This is the lowest structural piece of an artificial foot: it takes the floor's push at heel and ball and hands it to the ankle spring above.

Heights are along the pylon's axis, from where it meets the floor, and distances are from that axis, which leans back 3 degrees. The spring's flat arm, 36 mm wide, rests on the blade at height 12, from 30 to 90 mm ahead. Two M6 countersunk screws come up from below at 64 and 81 ahead. A cushion 34 wide and 4 thick lies between blade and spring, from 7 to 27 behind. The spring's underside is at height 15 there, but only to 20 behind; then it rounds upward at radius 21.

Underneath is a 2 mm sole on the floor. Measured from the same point, but along the floor and up from it, its underside is level to 16 ahead, arches 3.9 high at 68, touches again at 120 and then rises, all at radius 175.

A step puts 1230 N at 120 ahead or 1280 N at 42 behind; once, 4025 and 4480 N. The foot is 90 wide at the ball and 65 at the heel. It works in salt water. Make 50 a year.

The blade has to bend at both ends without breaking, and 50 a year don't pay for a press tool. I mill it from glass-cloth epoxy laminate, which bears about 340 MPa in bending, with its plies flat. The phenolic kind bears only about 200, too little for the tail.

The underside follows the sole. The top tapers both ways from the seat, to about 4 mm at toe and tail, so that bending spreads along the length. The plan is about 38 mm wide at the arch and 58 at the ball.

Ahead of the arm, the ball load works on a 32 mm lever. Beside the screw's recess 41 × 11.9 mm is left, so a step gives about 41 MPa and 4025 N about 133.

The tail reaches 49 mm back, beyond the heel load. If the cushion gave no support, 1280 N × 72 mm would make about 115 MPa at the seat. At 4480 N the tail lies hard on the cushion, but the spring backs that only to 20 behind. The load then works on a 22 mm lever, and 42.2 × 7.95 mm see about 220 MPa.

CAD program (CadQuery, mm):

```python
"""Sole blade. Its plies lie flat. The tail stands free of the spring and bends at heel strike."""

import math
import cadquery as cq

LEAN = 3  # barefoot, the foot's heel rise leans the leg back
SOLE_T = 2
SOLE_R = 175  # toe spring, arch and the run-in of the heel
BALL_Y, ARCH_Y = -120, -68
KEEL_TOP = 57
BEND_Z = 15
LOWER_ARM_Y = -90
PAD_Z, PAD_Y = 12, -30  # the arm lies on the blade in front of PAD_Y
KEEL_BOLTS_Y, KEEL_BOLT_Z, KEEL_SINK = (-64, -81), 3.5, 16
CUSHION_T = 4
SOLE_BLADE = [  # x, y, radius; the tail reaches under the point of heel strike
    (19, 49, 17), (22, 8, 60), (18, -62, 60), (33, -108, 30), (26, -146, 20), (-23, -146, 16), (-26, -108, 30), (-18, -62, 60), (-22, 8, 60), (-19, 49, 17),
]
SOLE_BLADE_TOP = [(58, 8), (30, BEND_Z - CUSHION_T), (2, BEND_Z - CUSHION_T), (PAD_Y, PAD_Z), (LOWER_ARM_Y - 3, PAD_Z), (-124, 2.5), (-152, -0.5)]
SOLE_BLADE_BLEND = 30
M6_CLEAR = 6.6
M6_SINK = 13.5


def rounded(corners):
    """A face through corners (x, y, radius); a radius of 0 leaves the corner sharp."""
    points = [c[:2] for c in corners]
    sketch = cq.Sketch().polygon(points + points[:1])
    for x, y, radius in corners:
        if radius:
            sketch = sketch.reset().vertices(cq.selectors.NearestToPointSelector((x, y, 0))).fillet(radius)
    return sketch.reset()


def under_sole(lift):
    """All below the side line that runs lift above the sole's underside, from heel to toes."""
    bend = math.asin((ARCH_Y - BALL_Y) / 2 / SOLE_R)
    heel_y = 2 * ARCH_Y - BALL_Y
    r = SOLE_R - lift
    dy, z = r * math.sin(bend), SOLE_R - r * math.cos(bend)
    toe_y = BALL_Y - r * math.sin(math.radians(30))
    toe_z = SOLE_R - r * math.cos(math.radians(30))
    return (
        cq.Workplane("YZ")
        .moveTo(80, lift)
        .lineTo(heel_y, lift)
        .tangentArcPoint((heel_y - dy, z), relative=False)
        .tangentArcPoint((BALL_Y + dy, z), relative=False)
        .tangentArcPoint((toe_y, toe_z), relative=False)
        .lineTo(toe_y, -30)
        .lineTo(80, -30)
        .close()
        .extrude(80, both=True)
    )


def above_blade():
    heel, *bends, toe = SOLE_BLADE_TOP
    profile = rounded([
        (*heel, 0),
        *[(y, z, SOLE_BLADE_BLEND) for y, z in bends],
        (*toe, 0),
        (toe[0], KEEL_TOP, 0),
        (heel[0], KEEL_TOP, 0),
    ])
    return cq.Workplane("YZ", origin=(-50, 0, 0)).placeSketch(profile).extrude(100)


def keel_bolt_hole():
    """A clearance hole, countersunk at 90 degrees from below."""
    sink_z = KEEL_BOLT_Z - (KEEL_SINK - M6_SINK) / 2
    sink_r, clear_r = KEEL_SINK / 2, M6_CLEAR / 2
    return (
        cq.Workplane("XZ")
        .polyline([(0, -30), (sink_r, -30), (sink_r, sink_z), (clear_r, sink_z + sink_r - clear_r), (clear_r, 30), (0, 30)])
        .close()
        .revolve(360, (0, 0), (0, 1))
    )


above = above_blade()
below = under_sole(SOLE_T).rotate((0, 0, 0), (1, 0, 0), LEAN)
blade = (
    cq.Workplane("XY", origin=(0, 0, -20))
    .placeSketch(rounded(SOLE_BLADE))
    .extrude(40)
    .cut(above)
    .cut(below)
)
for y in KEEL_BOLTS_Y:
    blade = blade.cut(keel_bolt_hole().translate((0, y, 0)))

result = blade
```
